In a breaker's pull rod, a turnbuckle sets the length. This part links the turnbuckle to a flat steel bar.

Zero is the floor of a slot in the bar's end; distances run toward the turnbuckle.

- Slot: 12.9 mm wide, 30 mm deep, in 9.5 mm plate of S355. The joint is permanent.
- Turnbuckle: M12 × 1.75 right-hand, near face at 74 mm, 45 mm long.
- A lock nut 6 mm thick sits against that face.
- Adjustment moves the turnbuckle 3 mm either way along this part.
- The opposite screw may come as near as 95 mm.
- Tension: 8 kN, sudden, 10,000 times.

Yearly need: 150.

Welding on one end and a thread on the other call for a weldable steel with some strength, so I choose S355 and turn it from 12.7 mm bar. The bar's own diameter fits the 12.9 mm slot.

The stud is 92 mm long and stops short of the opposite screw. The M12 thread covers its last 32 mm. That puts 18 mm in the turnbuckle at mid-setting and 15 mm at the longest, still more than one diameter. Behind the lock nut 8 mm of thread remain, enough for the 3 mm of adjustment.

A neck 9.5 mm across and 4 mm long ends the thread cleanly, just under its root. It is the weakest section: 8 kN on 71 mm² is 113 MPa, about a third of the steel's yield. The plain part between neck and slot keeps the weld's heat off the thread. Both ends are chamfered by 1 mm.

The model, in build123d:

```python
"""Link stud. The slot's floor is z = 155, and z falls toward the turnbuckle: the brief's distances are 155 - z."""

from build123d import *

T13 = 12.7
LINK_THREAD_D = 12
LINK_STUD = (63, 155)
LINK_STUD_THREAD = 95


def outline(points):
    """A face through corners (x, y), or (x, y, radius) where they are rounded."""
    if sum(a[0] * b[1] - b[0] * a[1] for a, b in zip(points, [*points[1:], points[0]])) < 0:
        points = points[::-1]
    face = Face(Wire.make_polygon([p[:2] for p in points]))
    for p in points:
        if len(p) > 2 and p[2]:
            face = face.fillet_2d(p[2], [face.vertices().sort_by_distance((p[0], p[1], 0))[0]])
    return face


def turned(profile, mode=Mode.ADD):
    """Revolves corners (radius, z) about Z."""
    revolve(Plane.XZ * outline(profile), Axis.Z, mode=mode)


def stepped(z0, *steps, edge=0.5, root=0):
    """A shaft from z0 in steps (diameter, to z), chamfered at both ends. root rounds the foot of each shoulder."""
    profile = [(d / 2, z, root * (d < max(lower, upper))) for (lower, z), (upper, _) in zip(steps, steps[1:]) for d in (lower, upper)]
    r0, r1, z1 = steps[0][0] / 2, steps[-1][0] / 2, steps[-1][1]
    turned([(0, z0), (r0 - edge, z0), (r0, z0 + edge), *profile, (r1, z1 - edge), (r1 - edge, z1), (0, z1)])


with BuildPart() as part:
    stepped(LINK_STUD[0], (LINK_THREAD_D, LINK_STUD_THREAD), (9.5, LINK_STUD_THREAD + 4), (T13, LINK_STUD[1]), edge=1)

result = part.part
```
